Four of these hold a folding corkscrew's handle together, so 800,000 are needed a year. Each joins two steel cheeks, 1.5 mm thick, whose inner faces must stay 2.06 mm apart.

- Between the cheeks lies a 2 mm thick part: a worm or a knife that turns on the rivet, or a spring that sits still on it. The worm's root is the narrowest, 5 mm wide. The holes in all these parts will follow the rivet.
- Setting the rivet must not pinch the turning parts.
- Worst load: 400 N from the worm, across the rivet midway between the cheeks.
- Room over each cheek's outer face: 4.5 mm across and 1.3 mm high.
- Wine, water and washing by hand.

The gap has to survive the setting, so the rivet has a barrel 2.06 mm long whose shoulders stop both cheeks. The tools between them keep 0.06 mm of play as long as the barrel itself isn't squashed. A straight blow can do that: it makes steel flow over the head's whole 12.6 mm², and the barrel that backs it has only 7.1 mm². So the ends are set by orbital riveting, which presses on a small part of the head at a time, with the force kept below what shortens the barrel.

The barrel is 3 mm across. With a running hole of 3.1 mm, the worm's 5 mm root keeps 0.95 mm on each side. The spigots are 2.2 mm, which leaves a shoulder 0.4 mm wide all round. Each carries half the worm's pull: 200 N on 3.8 mm² is 53 MPa of shear, low for soft stainless.

It is cold headed from 304 wire with the barrel upset in the middle, and both ends are set at assembly. The set heads are 4 mm across and 1.1 mm high, domed with a 0.3 mm edge radius, and fit the room over the cheeks. The rivet is the same from either end, so it can't be fitted the wrong way round.

CAD program (CadQuery, mm):

```python
"""Handle rivet. The barrel spaces the plates; both ends are set."""

import math

import cadquery as cq

PLATE_T = 1.5
TOOL_T, SIDE_PLAY = 2, 0.06  # spring, knife and worm shank are all this thick, and run free between the plates
GAP = TOOL_T + SIDE_PLAY
FACE = GAP / 2 + PLATE_T
HANDLE_RIVET = (3, 2.2, 4, 1.1, 0.7, 0.3)
HANDLE_GRIP = 2 * FACE

grip = HANDLE_GRIP

d, spigot, across, high, crown, edge = HANDLE_RIVET
top = (0, grip / 2 + high)

# the crown is a sphere centred on the axis, its rim rounded by the edge radius
crown_r = ((across / 2) ** 2 + crown**2) / (2 * crown)
crown_z = top[1] - crown_r
edge_x = across / 2 - edge
edge_rise = math.sqrt((crown_r - edge) ** 2 - edge_x**2)
scale = crown_r / (crown_r - edge)
edge_start = (across / 2, crown_z + edge_rise)
edge_end = (edge_x * scale, crown_z + edge_rise * scale)

pin = (
    cq.Workplane("XZ")
    .moveTo(0, 0)
    .lineTo(spigot / 2, 0)
    .lineTo(spigot / 2, grip / 2)
    .lineTo(across / 2, grip / 2)
    .lineTo(*edge_start)
    .tangentArcPoint(edge_end, relative=False)
    .tangentArcPoint(top, relative=False)
    .close()
    .revolve(360, (0, 0, 0), (0, 1, 0))
    .mirror("XY", union=True)
)
barrel = cq.Workplane("XY").circle(d / 2).extrude(GAP / 2, both=True)

result = pin.union(barrel)
```
